Design the rear half of a piston that runs in a 40 mm bore. It guides the rod's inner end and takes the clamping nut. Datum: z = 0 at its front face, rearward positive.

In front are a 27.8 mm hub, which it is clamped against, and a loose ring magnet of 38 mm outside diameter. The stem through the middle is 11.97 mm wide up to z 3.3 and M10 from there. An M10 washer, 20 x 2 mm, and a lock nut, 18.5 mm across, clamp the stack with 8.5 kN.

A bought guide ring, 36 mm inside and 7.8 wide, takes 688 N sideways when a panel leans on the rod. At the end of the stroke the rear face lands on an elastic ring between 26 and 33 mm diameter. The rear face must be at z 9.8 to give the right stroke.

300 a year; greased, dry air.

Guiding and clamping have to share 9.8 mm of length, so the nut goes inside the guide ring. A recess 24 mm wide and 5.8 deep takes the washer and part of the nut, and leaves a 4 mm web to clamp. The web ends at z 4, past the stem's 3.3 mm seat, so the nut pulls on the web and not on the stem's step.

The guide ring's seat is 36 mm wide and 8 long, and open to the front. The ring slips on there, and the 38 mm magnet then keeps it in place. Over 40 x 7.8 mm, 688 N is 2.2 MPa. Between seat and recess 6 mm of wall remains.

The rear rim is 39.4 mm wide, clear of the bore, and its flat face covers the whole landing ring.

It is turned from 6061-T6, which is light and does not short the magnet's field.

CAD program (OpenSCAD, mm):

```openscad
// Piston back.

$fn = 96;

EDGE = 0.3;
LEAD_IN = 0.5;
BARREL_L = 87;
STROKE = 45;
FRONT_SPIGOT = 10;
REAR_SPIGOT = 6;
BUFFER_T = 3;
BUFFER_SEAT = 2;
STEM_D = 12;
MAGNET_L = 4;
RING_PLAY = 0.2;
PISTON_D = 39.4;
PISTON_L = 10;
HUB_L = MAGNET_L + RING_PLAY;
BACK_L = BARREL_L - FRONT_SPIGOT - REAR_SPIGOT - 2 * (BUFFER_T - BUFFER_SEAT) - STROKE - PISTON_L - HUB_L;
BACK_WEB = 4;
BACK_ROOM_D = 24;
WEAR_SEAT_D = 36;
WEAR_W = 8;

// Half section through the z axis, from [radius, z] corners.
module back() {
    rotate_extrude()
        polygon([
            // wear ring seat
            [STEM_D / 2 + EDGE, 0],
            [WEAR_SEAT_D / 2 - LEAD_IN, 0],
            [WEAR_SEAT_D / 2, LEAD_IN],
            [WEAR_SEAT_D / 2, WEAR_W],
            // piston rim
            [PISTON_D / 2, WEAR_W],
            [PISTON_D / 2, BACK_L - LEAD_IN],
            [PISTON_D / 2 - LEAD_IN, BACK_L],
            // room in the back, down to the web
            [BACK_ROOM_D / 2 + EDGE, BACK_L],
            [BACK_ROOM_D / 2, BACK_L - EDGE],
            [BACK_ROOM_D / 2, BACK_WEB],
            // stem hole
            [STEM_D / 2, BACK_WEB],
            [STEM_D / 2, EDGE]
        ]);
}

back();
```
